On each side of a 40 kg robot, a drive wheel and a front caster rock together about a cross-wise pivot, and this part joins their two carriers to it. Measured from the pivot's axis: the drive's plate has its upper face 49 mm below and its front edge 18 mm behind; the caster's arm, 6 mm thick, has its upper face 14 mm below, ends 23.5 mm behind, and runs forward. The pivot is an 8 mm shoulder screw between fork cheeks 53.5 mm apart, in flanged bushes of 10 mm outside diameter with 1 mm flanges. Screw heads, all within 14 mm of the axis fore and aft, form a ceiling 15 mm above it; from 16 mm behind the axis the ceiling is the robot's base plate, 21 mm above it. The swing stays under 5° each way. A sill can push the wheel, 100 mm behind the pivot, upward with 600 N. Everything must come apart from below. The year's need is 24.

The two carriers lie 35 mm apart in height, so the block is stepped. A sole behind the pivot stands on the drive's plate, and a nose 26 mm thick reaches forward over the caster's arm. Folded steel would need several pieces to hold both faces and the bore true; at 24 a year, milling from 6061 bar is simpler. Sole and step are cut in one set-up, and the bush seats are reamed in line.

The width is 51 mm. With two 1 mm flanges that leaves 0.5 mm of play in the fork.

The nose is weakest round its bore and bolt holes. At the 10 mm bore, 600 N × 100 mm on a section modulus of about 5,100 mm³ gives 12 MPa, so aluminium is ample.

Four M6 threads in the sole and two in the nose, 14 mm deep, all open downward. The top stands 12 mm above the axis, 3 mm under the screw heads. At 5° its rear edge, 54 mm behind the axis, rises to 16.7 mm, still 4 mm under the base plate.

CAD program (build123d, mm):

```python
"""Pivot block. The drive plate is bolted under its sole, and the caster arm under its nose; its origin lies under the pivot."""

from build123d import *

BLOCK_TAP = 14
CASTER_H = 68
ROCKER_Z, ROCKER_T = 39, 6  # the face that the drive stands on
PIVOT_Z = 88
PIVOT_BLOCK, PIVOT_NOSE, PIVOT_STEP = (51, 70, 61), 16, 24  # its nose ends ahead of the pivot, and its sole begins behind it
PIVOT_BUSH = (10, 10, 15, 1)  # seat, length, flange and its thickness
PIVOT_BOLTS, ARM_BOLTS = [(x, y) for x in (-16, 16) for y in (31, 47)], [(-16, 12), (16, 12)]  # from the pivot
PITCH = {3: 0.5, 4: 0.7, 5: 0.8, 6: 1, 8: 1.25}


def facing(point, way):
    return Plane(point, z_dir=way).location


def turned(*rows):
    """A round piece from its half section: (diameter, z), or (diameter, z, chamfer)."""
    points = [Vector(row[0] / 2, row[1]) for row in rows]
    outline = []
    for k, (row, point) in enumerate(zip(rows, points)):
        outline += [point + (points[(k + side) % len(rows)] - point).normalized() * row[2] for side in (-1, 1)] if len(row) > 2 else [point]
    with BuildPart() as part:
        with BuildSketch(Plane.XZ):
            Polygon(*outline, align=None)
        revolve(axis=Axis.Z)
    return part.part


def tap(places, size, depth):
    """Blind tapped holes down from each place, with the drill's run-on."""
    core, run_on = size - PITCH[size], depth + 2 * PITCH[size]
    hole = turned((0, 0), (0, -run_on - 0.3 * core), (core, -run_on), (core, -depth), (size, -depth), (size, 0))
    with Locations(*places):
        add(hole, mode=Mode.SUBTRACT)


def from_below(points, z):
    return [Location((x, y, z), (180, 0, 0)) for x, y in points]


STEP_H = CASTER_H + ROCKER_T - ROCKER_Z
PIVOT_ENDS = [facing((side * PIVOT_BLOCK[0] / 2, 0, PIVOT_Z - ROCKER_Z), (side, 0, 0)) for side in (1, -1)]

width, depth, high = PIVOT_BLOCK
with BuildPart() as part:
    with Locations((0, -PIVOT_NOSE)):
        Box(width, depth, high, align=(Align.CENTER, Align.MIN, Align.MIN))
        Box(width, PIVOT_NOSE + PIVOT_STEP, STEP_H, align=(Align.CENTER, Align.MIN, Align.MIN), mode=Mode.SUBTRACT)
    with Locations(*PIVOT_ENDS):
        CounterSinkHole(PIVOT_BUSH[0] / 2, PIVOT_BUSH[0] / 2 + 0.5, width / 2, 90)
    tap(from_below(PIVOT_BOLTS, 0), 6, BLOCK_TAP)
    tap(from_below(ARM_BOLTS, STEP_H), 6, BLOCK_TAP)

result = part.part
```
